We need the fixed foot of a 4 kg six-axis arm, 300 a year. Heights are from the floor, distances from the upright base axis, in mm.

- Floor: four M10 bolts on a 150 square, 8 mm dowels at (60, -77) and (-60, 77), x forward and y to the left; foot within 220 x 220.
- Reducer: 115 flange seated at 164, 90 body reaching 27.5 below it, twelve M4 on a 102 circle.
- Turning shoulder: 194 across, starts at 183.
- Motor: 60 square, 115 long, axis 62 behind; it hangs from a plate whose top is at 123, held by four M4 at 22 x 71. It goes in from below.
- Connector plate: upright, its gasket 154 behind, 112 wide, from 17 to 162; six M3 at (±49, 24), (±50, 101), (±40, 156).
- Stop screw: M10, upright, 110 behind, head resting at 182, pushed sideways with 8 kN.
- Bottom plate: 2.5 thick, closes the motor's way in; six M3 at x -62, -14 and 34, y ±52.
- Transport brackets: two M8 in each side of the foot, 50 apart, at 12.5.
- Earth lug: one M4 inside, on bare metal.

The shoulder brings 145 N m of tilting and 137 N m of twist. Coolant mist is about.

The base is a housing for a motor and a gear as much as a foot, so it is a hollow shell. At 300 a year a sand casting in A356 gives that shape without a costly die; it is then milled, bored and painted.

The barrel has a wall of 5.0 to 5.6 mm, thinnest just below the deck, and widens from 187 mm at the foot to 194 under the shoulder. A deck across it carries the reducer, 11 mm thick at the seat, with a 90 mm bore that centres the body. Two posts hang from the deck to 123 mm, where they are milled for the motor's plate. The underside has a 132 x 94 mm opening, through which the motor passes.

The underside is milled 3 mm deeper except at four corner pads. The foot then rests beside its bolts, and the bottom plate has a flat seat that keeps it off the floor. A box with 5 mm walls runs back to the connector plate, its rim thickened to 12 mm for the M3 threads. The stop screw has its own boss, tapped 18 mm deep.

The foot's upper side is cast with a slant of 1.2 degrees, which would bend bolts whose heads lay on it. The four holes therefore have spot faces 18 mm across at a height of 19 mm, cut from below with a back spotfacer. They are 1.3 to 1.6 mm deep, so that they come clean on a low casting too.

Coolant that creeps in through the 1 mm gap under the shoulder would stand up to 20 mm deep inside the barrel's rim, round the reducer and above the motor. A 6 mm hole through the barrel's wall at the front drains the deck. Its middle is at 164 mm, so that its lower edge lies 1 mm below the deck and no sill holds the coolant back.

The part in build123d (millimetres):

```python
"""Base."""

import math
from collections import namedtuple
from functools import cache
from build123d import *

NEAR, FAR = -1, 1  # the two sides of the arm
DRAFT = 1.2  # castings part in the middle plane; the foundry heat treats them to T6
SLOPE = math.tan(math.radians(DRAFT))
STOCK = 2  # on cast faces that are machined
PRINT = 22  # length of a core print
MARK_D, MARK_DEPTH, MARK_BACK = 3, 1.2, 3.5  # two dimples face each other across a joint at its zero, this far from the gap
PITCH = {2.5: 0.45, 3: 0.5, 4: 0.7, 5: 0.8, 8: 1.25, 10: 1.5, 12: 1.75}
POINT, MARK_POINT = math.tan(math.radians(20)), math.tan(math.radians(31))  # of a 140 and of a 118 degree drill, per mm of radius
Hollow = namedtuple("Hollow", "od flange pcd m body depth face length bore shaft out out_pcd end end_pcd")
HOLLOW_25 = Hollow(115, 9, 102, 4, 90, 27.5, 21, 55.5, 29, 35, 76, 57, 42, 35.5)
BELT_PITCH = 5
Belt = namedtuple("Belt", "driven driver teeth width")
J1_BELT = Belt(34, 24, 54, 9)
FOOT_X, FOOT_Y, FOOT_H, FOOT_CORNER, FOOT_BLEND = 94, 95, 20, 12, 2.5  # half sizes, height and radii
PAD_X, PAD_Y, RELIEF = 52, 58, 3  # the corner pads begin here
BOLT_SQUARE, DOWEL_X, DOWEL_Y = 150, 60, 77
SIDE_PAD_X, SIDE_PAD_H, SIDE_HOLES, SIDE_HOLE_Z = 32, 27, 50, 12.5
BARREL_R, BARREL_LOW_R, BARREL_H, BARREL_WALL = 97, 93.5, 182, 5.5
BASE_FLOOR, DECK_LOW, DECK_HIGH = 12, 155, 162
BOX_X, BOX_Y, BOX_LOW, BOX_HIGH, BOX_WALL, BOX_RIM = -154, 56, 17, 162, 5, 12
BOX_BEVEL_Y, BOX_BEVEL_Z = 45, 141
STOP_X, STOP_R = -110, 12.5
BOX_BLEND, STOP_BLEND = 8, 2
J1_MARK = 160  # round the barrel from the front
HATCH_BACK = -88
HATCH_FRONT = 44
HATCH_Y = 47
HATCH_LAP = 10
J1_SEAT = 164
J1_MOTOR_Z = 119
Plate = namedtuple("Plate", "corners slots m thick")  # one quarter of the outline; middle of a slot
PLATE_60 = Plate([(30, 30), (17, 40)], (11, 35.5), 4, 4)


def side(y):
    """The sketch plane at y whose axes are x and z."""
    return Plane.XZ.offset(-y)


def flank(way, out, at=(0, 0)):
    """The face on one side of a link, looking outward, with its origin at (x, z)."""
    return Plane((at[0], way * out, at[1]), x_dir=(1, 0, 0), z_dir=(0, way, 0))


def end(way, x, at=(0, 0)):
    """A face square to x that looks the given way, with its origin at (y, z) and z upward."""
    return Plane((x, *at), x_dir=(0, way, 0), z_dir=(way, 0, 0))


def under(z, at=(0, 0)):
    return Plane((*at, z), x_dir=(1, 0, 0), z_dir=(0, 0, -1))


def polar(r, angle, at=(0, 0)):
    return at[0] + r * math.cos(math.radians(angle)), at[1] + r * math.sin(math.radians(angle))


def ring(pcd, count, start=0):
    return [polar(pcd / 2, start + 360 * k / count) for k in range(count)]


def grid(width, height, at=(0, 0)):
    return [(at[0] + i * width / 2, at[1] + j * height / 2) for i, j in ((-1, -1), (1, -1), (1, 1), (-1, 1))]


def corners(points):
    """The circles (x, y, r) that round an anticlockwise polygon of (x, y, r); hollow corners get a negative r."""
    circles = []
    for a, (x, y, r), b in zip(points[-1:] + points[:-1], points, points[1:] + points[:1]):
        u, v = Vector(a[0] - x, a[1] - y).normalized(), Vector(b[0] - x, b[1] - y).normalized()
        centre = Vector(x, y) + (u + v) * (r / u.cross(v).length)
        circles.append((centre.X, centre.Y, math.copysign(r, v.cross(u).Z)))
    return circles


def oblong(x0, x1, y0, y1, r=3):
    return corners([(x0, y0, r), (x1, y0, r), (x1, y1, r), (x0, y1, r)])


def centred(size, r=3, at=(0, 0)):
    return corners([(x, y, r) for x, y in grid(*size, at)])


def tangents(circles, inset=0):
    """The straight runs of a band that is laid anticlockwise round the circles."""
    rounds = [(Vector(x, y), r - inset) for x, y, r in circles]
    runs = []
    for (a, ra), (b, rb) in zip(rounds, rounds[1:] + rounds[:1]):
        turn = math.atan2((b - a).Y, (b - a).X) - math.acos((ra - rb) / (b - a).length)
        out = Vector(math.cos(turn), math.sin(turn))
        runs.append((a + out * ra, b + out * rb))
    return runs


def outline(shape, inset=0):
    """The face inside that band; a shape may also be a function of the inset."""
    if callable(shape):
        return shape(inset)
    runs, edges = tangents(shape, inset), []
    for (p, q), (s, _) in zip(runs, runs[1:] + runs[:1]):
        edges += [Edge.make_line(p, q), Edge.make_tangent_arc(q, q - p, s)]
    return Face(Wire(edges))


def slab(shape, out, inset=0, edge=0):
    """A side outline carried to both sides, drafted from the middle plane."""
    with BuildPart() as body:
        loft([side(y) * outline(shape, inset - SLOPE * (out - abs(y))) for y in (-out, 0, out)], ruled=True)
        if edge:
            faces = body.faces().sort_by(Axis.Y)
            fillet(faces[0].edges() + faces[-1].edges(), edge)
    return body.part


def block(x0, x1, y0, y1, z0, z1):
    return Solid.make_box(abs(x1 - x0), abs(y1 - y0), abs(z1 - z0), Plane((min(x0, x1), min(y0, y1), min(z0, z1))))


def prism(face, shape, depth, inset=0):
    """An outline on a face, carried into it."""
    return Solid.extrude(face * outline(shape, inset), face.z_dir * -depth)


def blended(first, second, r, where=lambda point: True):
    """Two bodies as one, with a radius along the line where they meet."""
    with BuildPart() as body:
        add([first, second])
        fillet([e for e in body.edges() if where(e @ 0.5) and all(each.shell().distance_to(e @ 0.5) < 0.001 for each in (first, second))], r)
    return body.part


def broken(profile):
    """A turned profile of (r, z) or (r, z, chamfer), with its chamfers drawn."""
    points = []
    for a, p, b in zip(profile[-1:] + profile[:-1], profile, profile[1:] + profile[:1]):
        here = Vector(*p[:2])
        cut = [here + (Vector(*n[:2]) - here).normalized() * p[2] for n in (a, b)] if len(p) > 2 and p[2] else [here]
        points += [(v.X, v.Y) for v in cut]
    return points


def turned(profile, on=Plane.XY):
    with BuildPart() as body:
        with BuildSketch(Plane(on.origin, x_dir=on.x_dir, z_dir=-on.y_dir)):
            Polygon(*broken(profile), align=None)
        revolve(axis=Axis(on.origin, on.z_dir))
    return body.part


Holes = namedtuple("Holes", "name face spots d depth kind head pitch", defaults=("drill", None, None))
Bore = namedtuple("Bore", "name face steps cored")


def lead_of(holes):
    return holes.pitch or PITCH[holes.d]


def drilled(holes):
    """Diameter and depth of the drill that opens these holes."""
    if holes.kind == "tap":
        return round(holes.d - lead_of(holes), 2) if holes.d != 8 else 6.8, holes.depth + 2 * lead_of(holes)
    return (holes.d - 0.2, holes.depth + 1) if holes.kind == "ream" else (holes.d, holes.depth)


def hole_shape(holes):
    (core, deep), r = drilled(holes), holes.d / 2
    mouth = [(0, 0), (r, 0)]
    if holes.head:
        head, sunk = holes.head[0] / 2, holes.head[1]
        mouth = [(0, 3), (head, 3), (head, -sunk), (r, -sunk if sunk else r - head)]
    foot = [(r, -holes.depth), (core / 2, -holes.depth)] if deep > holes.depth else []
    return turned([*mouth, *foot, (core / 2, -deep), (0, -deep - (MARK_POINT if holes.kind == "mark" else POINT) * core / 2)])


def hole_tools(*patterns):
    return [holes.face.location * Pos(*spot) * tool for holes in patterns for tool in [hole_shape(holes)] for spot in holes.spots]


def bore_tools(*bores):
    tools = []
    for bore in bores:
        profile, top = [(0, 3 * STOCK), (bore.steps[0][0] / 2 + bore.steps[0][2], 3 * STOCK)], 0
        for d, depth, lead in bore.steps:
            profile += [(d / 2 + lead, -top), (d / 2, -top - lead)] if lead else [(d / 2, -top)]
            profile.append((d / 2, -depth))
            top = depth
        tools.append(turned([*profile, (0, -top)], bore.face))
    return tools


def zero_mark(name, at, way, d=MARK_D):
    """A dimple at a point of the skin, which looks that way."""
    return Holes(f"{name} zero mark", Plane(at, z_dir=way).offset(1), [(0, 0)], d, 1 + MARK_DEPTH * d / MARK_D, "mark")


def pitch_r(teeth):
    return teeth * BELT_PITCH / (2 * math.pi)


def centres(belt):
    """Distance between the pulleys at which the belt is taut."""
    free, step = BELT_PITCH * (belt.teeth - (belt.driven + belt.driver) / 2), pitch_r(belt.driven) - pitch_r(belt.driver)
    return (free + math.sqrt(free ** 2 - 8 * step ** 2)) / 4


J1_MOTOR = (-centres(J1_BELT), 0)
J1_MOUNT = Plane((*J1_MOTOR, J1_MOTOR_Z))


def plate_slots(plate):
    return grid(2 * plate.slots[0], 2 * plate.slots[1])


def flipped(face, by=0):
    return Plane(face.origin + face.z_dir * by, x_dir=face.x_dir, z_dir=-face.z_dir)


def earth_hole(face):
    """An earth screw's own hole; the face is kept free of paint."""
    return Holes("earth screw", face, [(0, 0)], 4, 9, "tap")


def box_shape(inset=0):
    """Section of the connector box, as y and z."""
    crown = SLOPE * BOX_Y
    right = [(BOX_Y - inset, BOX_LOW + inset, 5), (BOX_Y - inset, BOX_BEVEL_Z - inset / 4, 5), (BOX_BEVEL_Y - 0.6 * inset, BOX_HIGH - inset, 5)]
    return corners([(0, BOX_LOW + inset - crown, 50), *right, (0, BOX_HIGH - inset + crown, 50), *[(-y, z, r) for y, z, r in right[::-1]]])


BOX_FACE = end(-1, BOX_X)
PANEL_SCREWS = [(way * y, z) for way in (-1, 1) for y, z in ((49, 24), (50, 101), (40, 156))]
BOTTOM_SCREWS = [(x, way * (HATCH_Y + HATCH_LAP / 2)) for way in (-1, 1) for x in (-62, -14, 34)]
J1_POSTS = [(J1_MOTOR[0], way * (PLATE_60.slots[1] + 0.5)) for way in (-1, 1)]
J1_POST_L, J1_POST_W, J1_POST_Z = 36, 12, J1_MOTOR_Z + PLATE_60.thick
J1_BORE = Bore("J1 reducer seat", Plane.XY.offset(BARREL_H), [(HOLLOW_25.od + 7, BARREL_H - J1_SEAT, 0), (HOLLOW_25.body, BARREL_H - DECK_LOW + 3, 1)], HOLLOW_25.body - 2 * STOCK)
J1_FLANGE_HOLES = Holes("J1 reducer", Plane.XY.offset(J1_SEAT), ring(HOLLOW_25.pcd, 12, 15), 4, 13, "tap")
STOP_HOLE = Holes("J1 stop screw", Plane.XY.offset(BARREL_H), [(STOP_X, 0)], 10, 18, "tap")
DRAIN_HOLE = Holes("deck drain", end(1, BARREL_R, (0, DECK_HIGH + 2)), [(0, 0)], 6, 12)  # it cuts 1 mm into the deck, past the cast corner
FOOT_HOLES = Holes("foot bolts", Plane.XY.offset(FOOT_H + 1), grid(BOLT_SQUARE, BOLT_SQUARE), 11, FOOT_H + 2, head=(18, 2))  # spot faces for the heads, cut from below
DOWEL_HOLES = Holes("foot dowels", under(0), [(DOWEL_X, DOWEL_Y), (-DOWEL_X, -DOWEL_Y)], 8, 10, "ream")
BOTTOM_HOLES = Holes("bottom plate", under(RELIEF), BOTTOM_SCREWS, 3, 10, "tap")
PANEL_HOLES = Holes("connector plate", BOX_FACE, PANEL_SCREWS, 3, 7.5, "tap")
J1_MOTOR_HOLES = Holes("J1 motor plate", flipped(J1_MOUNT, PLATE_60.thick), plate_slots(PLATE_60), 4, 10, "tap")
BASE_EARTH_HOLE = earth_hole(end(-1, J1_MOTOR[0] - J1_POST_L / 2, (J1_POSTS[0][1], 142)))
BASE_MARK = zero_mark("J1", (*polar(BARREL_R, J1_MARK), BARREL_H - MARK_BACK), (*polar(1, J1_MARK), 0))
SIDE_PAD_HOLES = [Holes("transport bracket", flank(way, FOOT_Y, (0, SIDE_HOLE_Z)), [(-SIDE_HOLES / 2, 0), (SIDE_HOLES / 2, 0)], 8, 12, "tap") for way in (NEAR, FAR)]


def foot():
    """A plate with round corners and a raised pad on each side, blended into the barrel."""
    half = [(2 * FOOT_X, -1.5, 1), (2 * FOOT_X, FOOT_H, 1), (SIDE_PAD_X, FOOT_H, FOOT_BLEND), (SIDE_PAD_X, SIDE_PAD_H, 4)]
    front = [(FOOT_X, -FOOT_Y, FOOT_CORNER), (FOOT_X + SLOPE * FOOT_Y, 0, 50), (FOOT_X, FOOT_Y, FOOT_CORNER)]
    top, r = FOOT_H + SLOPE * FOOT_Y + FOOT_BLEND, BARREL_LOW_R + 0.3
    with BuildPart() as plate:
        with BuildSketch(Plane.XZ):
            with BuildLine():
                Polyline((r, top), (r - 5, top), (r - 5, FOOT_H - 0.5), (r + 2 * FOOT_BLEND, FOOT_H - 0.5))
                TangentArc((r, top), (r + 2 * FOOT_BLEND, FOOT_H - 0.5), tangent=(0.2, -1))
            make_face()
        revolve(axis=Axis.Z)
        add(slab(corners([*half, *((-x, z, r) for x, z, r in half[::-1])]), FOOT_Y + 1))
        add(prism(Plane.XY.offset(2 * FOOT_H), corners([*front, *((-x, -y, r) for x, y, r in front)]), 3 * FOOT_H), mode=Mode.INTERSECT)
    return plate.part


@cache
def base_outside():
    """The casting's outside, with its machining stock."""
    barrel = turned([(0, RELIEF + 2), (BARREL_LOW_R, RELIEF + 2), (BARREL_R, BARREL_H), (BARREL_R, BARREL_H + 9), (0, BARREL_H + 9)])
    with BuildPart() as stop:
        with BuildSketch(Plane.XY.offset(BOX_HIGH - 3)):
            with Locations((STOP_X + 10, 0)):
                SlotCenterToCenter(20, 2 * STOP_R)
        extrude(amount=28)
    with BuildPart() as body:
        add(blended(blended(barrel, prism(end(-1, BOX_X - 9), box_shape(), 100), BOX_BLEND), stop.part, STOP_BLEND))
        add(block(-200, 200, -200, 200, 0, FOOT_H / 2), mode=Mode.SUBTRACT)
        add(slab(oblong(BOX_X - 0.7, 2 * BARREL_R, 0, BARREL_H + 1.2, 0.5), BARREL_R + 1), mode=Mode.INTERSECT)
        add(foot())
    return body.part


@cache
def base_hollow():
    """What the core leaves free, run out into its prints."""
    low, high = BARREL_LOW_R - BARREL_WALL, BARREL_R - BARREL_WALL
    cored, seat = J1_BORE.cored / 2, HOLLOW_25.od / 2 + 2
    with BuildPart() as core:
        add(turned([(0, BASE_FLOOR), (low, BASE_FLOOR, 3), (high, DECK_LOW, 3), (seat + 2, DECK_LOW), (seat, DECK_LOW - 2), (cored, DECK_LOW - 2), (cored, J1_SEAT + STOCK),
                    (seat, J1_SEAT + STOCK), (seat + 4, DECK_HIGH), (high, DECK_HIGH, 3), (high, BARREL_H + 2 * PRINT), (0, BARREL_H + 2 * PRINT)]))
        add(prism(end(-1, BOX_X + 10), box_shape(BOX_WALL + 2 * SLOPE), 78))
        add(prism(end(-1, BOX_X - 2 * PRINT), box_shape(BOX_RIM), 60))
        add(prism(Plane.XY.offset(BOX_LOW + 9), oblong(HATCH_BACK, HATCH_FRONT, -HATCH_Y, HATCH_Y, 18), 3 * PRINT))
        add(slab(oblong(BOX_X - PRINT, 2 * BARREL_R, -PRINT, BARREL_H + PRINT), BARREL_R), mode=Mode.INTERSECT)
        add([prism(Plane.XY.offset(DECK_HIGH), centred((J1_POST_L, J1_POST_W), 3, at), DECK_HIGH - J1_POST_Z + STOCK) for at in J1_POSTS], mode=Mode.SUBTRACT)
        add([block(-SIDE_PAD_X, SIDE_PAD_X, way * 78, way * 95, 0, FOOT_H) for way in (NEAR, FAR)], mode=Mode.SUBTRACT)
    return core.part


with BuildPart() as base:
    add(base_outside())
    add(base_hollow(), mode=Mode.SUBTRACT)
    add(block(BOX_X, 120, -120, 120, 0, BARREL_H), mode=Mode.INTERSECT)
    add([block(-120, 120, -PAD_Y, PAD_Y, -1, RELIEF), block(-PAD_X, PAD_X, -120, 120, -1, RELIEF)], mode=Mode.SUBTRACT)
    add([prism(Plane.XY.offset(J1_POST_Z), centred((J1_POST_L + 2, J1_POST_W + 2), 3, at), 2 * STOCK) for at in J1_POSTS], mode=Mode.SUBTRACT)
    add(bore_tools(J1_BORE), mode=Mode.SUBTRACT)
    add(hole_tools(J1_FLANGE_HOLES, STOP_HOLE, DRAIN_HOLE, FOOT_HOLES, DOWEL_HOLES, BOTTOM_HOLES, PANEL_HOLES, J1_MOTOR_HOLES, BASE_EARTH_HOLE, BASE_MARK, *SIDE_PAD_HOLES), mode=Mode.SUBTRACT)

result = base.part
```
